Three pole shafts of a circuit breaker must turn together. Each shaft is 22 mm in diameter and carries one of these levers; a straight tie bar joins them.

The tie bar's pins are 12 mm thick and lie 70 mm from the shaft's axis. They swing 36° to each side of the vertical. Along the shaft there are 13 mm between the back of the tie bar and the flange of the shaft's bearing.

The middle shaft is driven and passes on the torque of both outer ones, an estimated 80 N m in all, in a stroke of some tens of milliseconds. The load reverses between opening and closing, so the lever must not work loose on its shaft. It runs in dry indoor air. With three in each breaker, we need 1,200 a year, all alike.

Since all three must be alike, the middle shaft's 80 N m sizes them. At 70 mm that is about 1.1 kN on the tie bar's pin at mid-swing, and 1.4 kN at the ends, where the bar pulls at 36° to the lever's path.

A flat lever in 12 mm S235 leaves 1 mm of the axial room as play. A 40 mm hub tapers to a 26 mm eye, so that the depth follows the bending moment: at the hub's edge the section is 36 x 12 mm and carries about 22 MPa.

A 6 mm cross pin through hub and shaft transmits the torque. The hub's walls are 9 mm thick, so the pin presses on them with about 48 MPa. A tight pin takes the reversals without the play of a key. The outline is laser cut; both bores and the pin hole are made in one jig, which keeps the three shafts in step. Zinc plating is enough indoors.

The model, in OpenSCAD:

```openscad
// Pole lever.

$fn = 96;

eps = 0.1;

HUB_PIN = 6;
POLE_SHAFT_D = 22;
POLE_LEVER_T = 12;
POLE_LEVER = 70;  // from the hub's centre to the eye's
TIE_PIN_D = 12;
POLE_HUB_R = 20;
POLE_EYE_R = 13;

// Two round eyes, joined by tangents.
module lever(reach, hub, eye) {
    hull() {
        circle(r = hub);
        translate([reach, 0]) circle(r = eye);
    }
}

difference() {
    translate([0, POLE_LEVER_T, 0])
        rotate([90, 0, 0])
            linear_extrude(POLE_LEVER_T)
                difference() {
                    lever(POLE_LEVER, POLE_HUB_R, POLE_EYE_R);
                    circle(d = POLE_SHAFT_D);
                    translate([POLE_LEVER, 0]) circle(d = TIE_PIN_D);
                }

    translate([0, POLE_LEVER_T / 2, 0])
        cylinder(d = HUB_PIN, h = 2 * (POLE_HUB_R + eps), center = true);
}
```
